- Job: clamps the flange of a rubber bellows against the underside of a mower's chassis, so that splash water stays out.
- Datum: the bellows' axis, and the chassis's underside as 0, counting downward.
- Bellows: its flange is 2 mm thick and 118 mm across. Its folds are 106 mm across and hang down through the ring.
- Chassis: six holes for 3.5 mm thread-forming screws, evenly spaced on a 132 mm circle.
- Free height below the chassis: 30 mm, above a spinning cutter.
- The flange must be squeezed evenly all round, and by no more than about a third, however hard the screws are driven.
- Wet grass clippings, sap, hosing down.
- 40,000 a year.

Six screws on a 132 mm circle leave 66 mm between neighbours, so the danger is a ring that bows and leaks halfway between them.

- A skirt 8 mm deep and about 2 mm thick runs round the outside and stiffens the thin clamping plate, which is 2.35 mm.
- A narrow bead presses 0.5 mm into the 2 mm flange, a quarter of its thickness. A bead needs far less force than a flat face would.
- The skirt's top and the six screw lugs bear on the chassis. They set the squeeze, so a hard-driven screw can't crush the rubber.
- The bore of 107 mm passes the folds with 0.5 mm to spare all round.

PP-GF30 is stiff, takes up no water to speak of and moulds in a plain two-part tool, since every face draws straight up or down.

CAD program (build123d, mm):

```python
"""Bellows ring. Its bead presses a quarter into the bellows' flange; the skirt keeps it stiff between the screws.

The bellows' axis is the z axis. Here z points up and counts from the ground: the chassis's underside lies at z = 104.
"""

import math
from build123d import *

DRAFT = 1
FLOOR_FRONT = 104
CLEAR = {2.2: 2.7, 2.9: 3.3, 3.5: 3.9, 4.2: 4.6, 3: 3.4, 4: 4.5, 5: 5.5}
DISC_Y = -200
BELLOWS_R = (35.5, 53)
CLAMP_SCREW_R = 66
CLAMP_T = 4.6


def tan(degrees):
    return math.tan(math.radians(degrees))


def polar(r, degrees):
    return r * math.cos(math.radians(degrees)), r * math.sin(math.radians(degrees))


def section(*points):
    """A half section (r, z), to be revolved about z; a third number is the radius of that corner."""
    if any(len(point) > 2 for point in points):
        return Face(Plane.XZ * outline([(*point, 0)[:3] for point in points], 0))
    return Face(Wire.make_polygon([(r, 0, z) for r, z in points]))


def turned(*points):
    return Solid.revolve(section(*points), 360, Axis.Z)


def peg(d, z0, z1, draft=DRAFT, at=(0, 0)):
    """A round boss or core pin of diameter d at z0, which narrows by its draft toward z1."""
    return Pos(*at) * turned((0, z0), (d / 2, z0), (d / 2 - abs(z1 - z0) * tan(draft), z1), (0, z1))


def hole(d, z0, z1, at=(0, 0)):
    return peg(d, z0, z1, 0, at)


def outline(points, z, grow=0):
    """A closed line round corners (x, y, radius) that run anticlockwise, grown by so much."""
    places, runs = [Vector(p[0], p[1], z) for p in points], []
    for k, here in enumerate(places):
        a, b = (here - places[k - 1]).normalized(), (places[(k + 1) % len(places)] - here).normalized()
        turn = math.atan2(a.cross(b).Z, a.dot(b))
        out = Vector(a.Y + b.Y, -a.X - b.X).normalized()
        corner = here + out * (grow / math.cos(turn / 2))
        r = max(points[k][2] + math.copysign(1, turn) * grow, 0.2) if points[k][2] else 0
        reach, sink = r * abs(math.tan(turn / 2)), math.copysign(r / math.cos(turn / 2) - r, turn)
        runs.append((corner - a * reach, corner - out * sink, corner + b * reach) if r else (corner,))
    edges = []
    for run, after in zip(runs, runs[1:] + runs[:1]):
        if len(run) > 1:
            edges.append(Edge.make_three_point_arc(*run))
        edges.append(Edge.make_line(run[-1], after[0]))
    return Wire(edges)


CLAMP_SCREWS = [(x, DISC_Y + y) for x, y in (polar(CLAMP_SCREW_R, a) for a in range(0, 360, 60))]
BELLOWS_FLANGE_Z = FLOOR_FRONT - 2

r, top, low, seat, bead = BELLOWS_R[1], FLOOR_FRONT, FLOOR_FRONT - CLAMP_T, BELLOWS_FLANGE_Z - 0.25, BELLOWS_FLANGE_Z + 0.5
with BuildPart() as ring:
    revolve(section((r + 0.5, low), (r + 7, low), (r + 7.1, top - 8), (r + 8.9, top - 8), (r + 9.1, top), (r + 6.8, top), (r + 6.7, seat),
                    (r + 4.4, seat), (r + 4.1, bead), (r + 2.9, bead), (r + 2.6, seat), (r + 0.6, seat)), Axis.Z)
    with PolarLocations(CLAMP_SCREW_R, len(CLAMP_SCREWS)):
        add(peg(11, top, low))
        add(hole(CLEAR[3.5], low, top), mode=Mode.SUBTRACT)

result = ring.part
```
